From a lift carriage to an elbow 674 mm away, this level robot arm carries a 10 kg forearm with 15 kg at 637 mm beyond the elbow, and every kilogram is lifted and swung; 300 are needed a year. With the elbow's axis as x = 0 and the underside as z = 0, the carriage has six M10 threads 80 mm apart across and 170 mm in height about z = 58, and holes for two 10 mm dowels at y = -40, z = 143 and y = 40, z = -27, behind a slot 187 mm wide in a sheet hood, and the elbow's reducer needs a seat at z = 50 with twelve M6 screws on 125 mm round its 113 mm body. Leads enter from one side at x = 530, four of them circle under the reducer, and a stop post with a 48 x 64 mm foot hangs at x = 175 and takes up to 14 kN sideways; a blow on the swing's end stop bends the root sideways with up to 9 kN m.

Weight counts twice here, so the arm is a hollow A356 casting, hardened to T6, with walls of about 7 mm. The section is 174 mm wide and 91 mm high, and the roof rises to 117 mm at the root, where the bending moment is greatest. Two ring ribs keep the thin box square.

The root is a plate about 200 mm square and 23 mm thick. The blow puts 9 / 0.16 / 2 = 28 kN on each outer screw, near what the alloy bears under its head. The plate's last 7 mm step in to 182 mm, to pass the hood.

At the elbow a 15 mm thick ring carries the reducer; below it a round room of 146 mm takes the circling leads. The stop's foot sits in a pocket 64 mm deep inside a solid-walled pillar, so the sideways force goes into floor and roof together. A 60 mm hole in the root and the elbow's openings hold the sand core, and the sides have 1° of draft.

The model, in CadQuery:

```python
"""Upper arm."""

import math
import cadquery as cq

PITCH = {3: 0.5, 4: 0.7, 5: 0.8, 6: 1, 8: 1.25, 10: 1.5, 12: 1.75}  # ISO 261
CLEARANCE = {3: 3.4, 4: 4.5, 5: 5.5, 6: 6.6, 8: 9, 10: 11, 12: 13.5}  # ISO 273, medium
COUNTERBORE = {3: 6, 4: 8, 5: 10, 6: 11, 8: 14, 10: 17.5, 12: 20}
DRILL_POINT = 0.3  # of the diameter, at 118 degrees
DRAFT = 1
LEAD_IN = 0.5
UP, DOWN, FRONT, NEAR = (0, 0, 1), (0, 0, -1), (-1, 0, 0), (0, -1, 0)
UPPER_ARM = 765
PLATE_FRONT = -91
ZERO_PIN = 8
CARRIAGE_Z = 1097
CHAIN_R = 93
CHAIN_X = -86
LEADS_TURN_W = 56
LEAD_CLAMP_PITCH = 54
ARM_Z, ARM_HALF, ARM_H, ARM_ROOT_H, ARM_RAMP_X = 1039, 87, 91, 117, 345
ROOT_X = UPPER_ARM + PLATE_FRONT
ROOT_T, ROOT_STEP, ROOT_HALF, ROOT_STEP_HALF, ROOT_CORNER, ROOT_BLEND = 23, 7, 100, 91, 6, 5
ROOT_MID = CARRIAGE_Z - ARM_Z
ROOT_SCREWS = [(y, z) for y in (-80, 0, 80) for z in (-85, 85)]
ROOT_PINS = [(-40, 85), (40, -85)]
ROOT_GRIP, ROOT_CORE_D = 11, 60
ARM_WALL, ARM_RIB_X, ARM_RIB_T, ARM_RIB_H = 7, (345, 500), 8, (4, 10)
ELBOW_SEAT, ELBOW_SEAT_T, ELBOW_POCKET, ELBOW_ROOM = 50, 15, 142, 146
ARM_COVER_SCREWS = [(-79, 0), (125, 45), (125, -45)]
STOP_X = 175
GLAND_X = 255
UNDER_PAD = (130, 46)
UNDER_PAD_H = 2
STOP_Z, STOP_BASE, STOP_CORNER, STOP_PLAY, STOP_PAD, STOP_SCREWS = 62, (48, 64, 14), 8, 0.1, (62, 76), (32, 48)
ARM_HATCH_X = 105
ARM_HATCH = (46, 74)
ARM_CLAMP_AT = (118, -44)
ELBOW_ZERO_AT = (-80, 0)
ELBOW_LEAD_AT = (72, 58)
GROMMET_D = 22
SIDE_PAD_Y, SIDE_PAD_X, SIDE_SLOT, HOLDER_SCREWS, ARM_EARTH_AT = 89, (510, 626), (24, 58), [(612, 25), (612, 70)], (557, 55)
FELT_TRACK_D = 146
ARM_BORE = 135
SIDE_SLOT_AT = (UPPER_ARM + CHAIN_X - CHAIN_R - LEADS_TURN_W, 43)
LOOP_LID_PCD = 122
ELBOW_WAVE_PCD, ELBOW_WAVE_COUNT, ELBOW_WAVE_BODY = 125, 12, 113  # strain wave unit, size 32


def drilled(d, depth, at, way=DOWN):
    return d, depth, at, way, True, d, 0, 0


def reamed(d, depth, at, way=DOWN, through=False, spare=1.5):
    return d, depth, at, way, through, d - 0.2, spare, LEAD_IN


def tapped(d, depth, at, way=DOWN, through=False, pitch=None, spare_turns=3):
    pitch = pitch or PITCH[d]
    return d, depth, at, way, through, d - pitch, spare_turns * pitch, 0


def circle_of(d, count, start=0.0):
    return [polar(d / 2, start + k * 360 / count) for k in range(count)]


def polar(r, angle):
    return r * math.cos(math.radians(angle)), r * math.sin(math.radians(angle))


def grid_of(w, h, centre=(0, 0)):
    return [(centre[0] + i * w / 2, centre[1] + j * h / 2) for i, j in ((1, 1), (-1, 1), (-1, -1), (1, -1))]


def at_z(points, z):
    return [(x, y, z) for x, y in points]


def turned(points):
    """A revolve about z of a profile of (radius, z)."""
    return cq.Workplane("XZ").polyline(points).close().revolve(360, (0, 0, 0), (0, 1, 0))


def disc(d, z0, z1):
    return cq.Workplane("XY", origin=(0, 0, z0)).circle(d / 2).extrude(z1 - z0)


def block(x0, x1, y0, y1, z0, z1):
    centre = ((x0 + x1) / 2, (y0 + y1) / 2, (z0 + z1) / 2)
    return cq.Workplane("XY", origin=centre).box(abs(x1 - x0), abs(y1 - y0), abs(z1 - z0))


def rounded_rect(w, h, r):
    return cq.Sketch().rect(w, h).vertices().fillet(r).reset()


def rounded(plane, origin, w, h, r, amount, taper=0):
    """A prism of a rounded rectangle."""
    return cq.Workplane(plane, origin=origin).placeSketch(rounded_rect(w, h, r)).extrude(amount, taper=taper)


def cut_holes(body, *groups):
    for d, depth, at, way, through, pilot, spare, lead in groups:
        r = d / 2
        mouth = [(r + lead, 0), (r, lead)] if lead else [(r, 0)]
        if through:
            floor = [(r, depth), (0, depth)]
        else:
            end = depth + spare
            floor = [(r, depth), (pilot / 2, depth), (pilot / 2, end), (0, end + DRILL_POINT * pilot)]
        tool = turned([(0, 0), *mouth, *floor]).val()
        places = [cq.Plane(origin=point, normal=way).location for point in at]
        body = body.cut(cq.Workplane("XY").newObject([tool.moved(place) for place in places]))
    return body


CLAMP_Y = [s * LEAD_CLAMP_PITCH / 2 for s in (1, -1)]
ROOT_FRONT = ROOT_X - ROOT_T
ELBOW_SCREWS = circle_of(ELBOW_WAVE_PCD, ELBOW_WAVE_COUNT, 180 / ELBOW_WAVE_COUNT)
LOOP_LID_SCREWS = circle_of(LOOP_LID_PCD, 3)
UNDER_PAD_X, UNDER_BOSS_T, ELBOW_CEILING = (STOP_X + GLAND_X) / 2, 18, ELBOW_SEAT - ELBOW_SEAT_T
UNDER_PADS, STOP_POCKET = ((UNDER_PAD_X, UNDER_PAD), (STOP_X, STOP_PAD)), (STOP_BASE[0] + STOP_PLAY, STOP_BASE[1] + STOP_PLAY)
ARM_HOLES = [
    tapped(6, ELBOW_SEAT_T, at_z(ELBOW_SCREWS, ELBOW_SEAT), through=True),
    tapped(4, ARM_WALL + 1, at_z(ARM_COVER_SCREWS[1:], ARM_H), through=True),
    tapped(4, 9, at_z(ARM_COVER_SCREWS[:1], ARM_H)),
    drilled(GROMMET_D + 2, ARM_WALL + 1, at_z([ELBOW_LEAD_AT], ARM_H)),
    tapped(8, 18, at_z(grid_of(*STOP_SCREWS, (STOP_X, 0)), STOP_Z), UP),
    tapped(3, 7.5, at_z(LOOP_LID_SCREWS, ELBOW_CEILING), UP),
    drilled(CLEARANCE[4], ARM_WALL + 1, [(ARM_CLAMP_AT[0], ARM_CLAMP_AT[1] + y, 0) for y in CLAMP_Y], UP),
    reamed(ZERO_PIN, 6, at_z([ELBOW_ZERO_AT], 0), UP),
    tapped(25, UNDER_BOSS_T + UNDER_PAD_H, [(GLAND_X, 0, -UNDER_PAD_H)], UP, through=True, pitch=1.5),
    tapped(6, 13, [(x, SIDE_PAD_Y, z) for x, z in HOLDER_SCREWS], NEAR, through=True),
    tapped(5, SIDE_PAD_Y - ARM_HALF + ARM_WALL + 1, [(ARM_EARTH_AT[0], SIDE_PAD_Y, ARM_EARTH_AT[1])], NEAR, through=True),
    reamed(10, ROOT_T + 1, [(ROOT_X, y, ROOT_MID + z) for y, z in ROOT_PINS], FRONT, through=True),
    drilled(CLEARANCE[10], ROOT_T + 1, [(ROOT_X, y, ROOT_MID + z) for y, z in ROOT_SCREWS], FRONT)]
ARM_PLUGS, ARM_FIXTURE_ANGLE = [(105, 60), (105, -60)], 130
ARM_FIXTURE = drilled(CLEARANCE[6], ARM_H, at_z(ARM_PLUGS + [polar(79, s * ARM_FIXTURE_ANGLE) for s in (1, -1)], ARM_H))


def arm_beam(end):
    """Round at the elbow, its roof rising toward the root."""
    slope = (ARM_ROOT_H - ARM_H) / (ROOT_FRONT - ARM_RAMP_X)
    top, start = ARM_ROOT_H + 10, -2 * ARM_HALF
    narrow = ARM_HALF - top * math.tan(math.radians(DRAFT))
    beam = cq.Workplane("YZ").polyline([(-ARM_HALF, 0), (ARM_HALF, 0), (narrow, top), (-narrow, top)]).close().extrude(end)
    elbow = (
        cq.Workplane("YZ")
        .polyline([(0, 0), (ARM_HALF, 0), (narrow, top), (0, top)])
        .close()
        .revolve(180, (0, 0, 0), (0, 1, 0))
    )
    side = (
        cq.Workplane("XZ")
        .polyline([(start, 0), (end, 0), (end, ARM_H + slope * (end - ARM_RAMP_X)), (ARM_RAMP_X, ARM_H), (start, ARM_H)])
        .close()
        .extrude(ARM_HALF + 1, both=True)
    )
    return beam.union(elbow).intersect(side)


def arm_outside():
    lean = math.tan(math.radians(DRAFT))
    upper, lower = (
        cq.Workplane("XY", origin=(ROOT_FRONT + (ROOT_T + 6) / 2, 0, 0))
        .rect(ROOT_T + 6, 2 * ROOT_HALF + 2)
        .extrude(amount, taper=DRAFT)
        for amount in (ROOT_MID + ROOT_HALF, ROOT_MID - ROOT_HALF)
    )
    arm = upper.union(lower).faces(">Z or <Z").edges("|X").fillet(ROOT_CORNER)
    arm = arm.union(arm_beam(ROOT_FRONT + 8))
    sections = []
    for x, out in ((ROOT_FRONT - ROOT_BLEND, -1), (ROOT_FRONT + 3, ROOT_BLEND + 2)):  # the bevel where the beam meets the plate
        w, narrow = ARM_HALF + out, lean * ARM_ROOT_H
        points = [(-w, -out), (w, -out), (w - narrow, ARM_ROOT_H + out), (narrow - w, ARM_ROOT_H + out)]
        sections.append(cq.Wire.makePolygon([cq.Vector(x, y, z) for y, z in points], close=True))
    arm = arm.union(cq.Workplane(obj=cq.Solid.makeLoft(sections, True)))
    for x, pad in UNDER_PADS:
        arm = arm.union(rounded("XY", (x, 0, 0), *pad, 12, -UNDER_PAD_H, taper=3 * DRAFT))
    # the felt ring's track
    arm = arm.union(cq.Workplane("XY").circle(FELT_TRACK_D / 2).extrude(-UNDER_PAD_H, taper=3 * DRAFT))
    side_pad = (
        cq.Workplane("XY", origin=(sum(SIDE_PAD_X) / 2, ARM_HALF, 0))
        .rect(SIDE_PAD_X[1] - SIDE_PAD_X[0], 2 * (SIDE_PAD_Y - ARM_HALF + 4))
        .extrude(ARM_H, taper=DRAFT)
    )
    return arm.union(side_pad)


def arm_room(prints=1.0):
    sections = [
        rounded_rect(2 * (ARM_HALF - ARM_WALL - 1), h - 2 * ARM_WALL, 4).moved(cq.Location(cq.Vector(0, h / 2, x)))
        for x, h in ((0, ARM_H), (ARM_RAMP_X, ARM_H), (ROOT_FRONT - 4, ARM_ROOT_H - 0.4))
    ]
    room = cq.Workplane("YZ").placeSketch(*sections).loft(ruled=True)
    room = room.cut(disc(ELBOW_POCKET + 2 * ARM_WALL + 4, ELBOW_CEILING, ARM_H))
    low, high = ARM_WALL + ARM_RIB_H[0], ARM_H - ARM_WALL - ARM_RIB_H[1]
    for x in ARM_RIB_X:  # ring ribs
        rib = block(x - ARM_RIB_T / 2, x + ARM_RIB_T / 2, -ARM_HALF, ARM_HALF, 0, ARM_ROOT_H)
        opening = rounded("YZ", (x - ARM_RIB_T, 0, (low + high) / 2), 2 * (ARM_HALF - ARM_WALL - ARM_RIB_H[1]), high - low, 6, 2 * ARM_RIB_T)
        room = room.cut(rib.cut(opening))
    for (x, pad), h in zip(UNDER_PADS, (UNDER_BOSS_T, ARM_H)):  # the gland's boss, and the pillar round the stop's pocket
        room = room.cut(rounded("XY", (x, 0, 0), *pad, 12, h))
    room = room.cut(block(HOLDER_SCREWS[0][0] - 10, HOLDER_SCREWS[0][0] + 10, SIDE_PAD_Y - 13, ARM_HALF, 0, ARM_ROOT_H))
    return (
        room.union(rounded("XZ", (SIDE_SLOT_AT[0], SIDE_PAD_Y - 13, SIDE_SLOT_AT[1]), *SIDE_SLOT, 8, -13 - prints))
        .union(disc(ARM_BORE, -UNDER_PAD_H - prints, ARM_WALL))
        .union(disc(ELBOW_ROOM, ARM_WALL, ELBOW_CEILING))
        .union(disc(ELBOW_WAVE_BODY, 0, ARM_H))
        .union(disc(ELBOW_POCKET, ELBOW_SEAT, ARM_H + prints))
        .union(rounded("XY", (STOP_X, 0, -UNDER_PAD_H - prints), *STOP_POCKET, STOP_CORNER, STOP_Z + UNDER_PAD_H + prints))
        .union(cq.Workplane("YZ", origin=(ROOT_FRONT - 10, 0, ROOT_MID)).circle(ROOT_CORE_D / 2).extrude(ROOT_T + 10 + prints))
    )


arm = arm_outside().cut(arm_room())
arm = arm.cut(block(ROOT_X, ROOT_X + ROOT_T, -2 * ROOT_HALF, 2 * ROOT_HALF, -2 * ROOT_HALF, 2 * ROOT_HALF))
arm = arm.cut(block(0, ROOT_FRONT - 2 * ROOT_BLEND, SIDE_PAD_Y, ROOT_HALF, -1, ARM_ROOT_H))
for s in (1, -1):  # the root steps back to pass between the hood's lips
    arm = arm.cut(block(ROOT_X - ROOT_STEP, ROOT_X, s * ROOT_STEP_HALF, s * 2 * ROOT_HALF, -ROOT_HALF, 2 * ROOT_HALF))
# the elbow's seat, with a lead-in
bore_r = ELBOW_WAVE_BODY / 2
arm = arm.cut(turned([(0, ELBOW_SEAT), (bore_r + LEAD_IN, ELBOW_SEAT), (bore_r, ELBOW_SEAT - LEAD_IN), (bore_r, ELBOW_CEILING), (0, ELBOW_CEILING)]))
arm = arm.cut(rounded("XY", (ARM_HATCH_X, 0, ARM_H), *ARM_HATCH, 11, -ARM_WALL - 1))  # under the cover, to the loop's clamp
arm = cut_holes(arm, *ARM_HOLES, ARM_FIXTURE)
arm = cut_holes(arm, drilled(COUNTERBORE[10], ROOT_T - ROOT_GRIP + 1, [(ROOT_X - ROOT_GRIP, y, ROOT_MID + z) for y, z in ROOT_SCREWS], FRONT))

result = arm
```
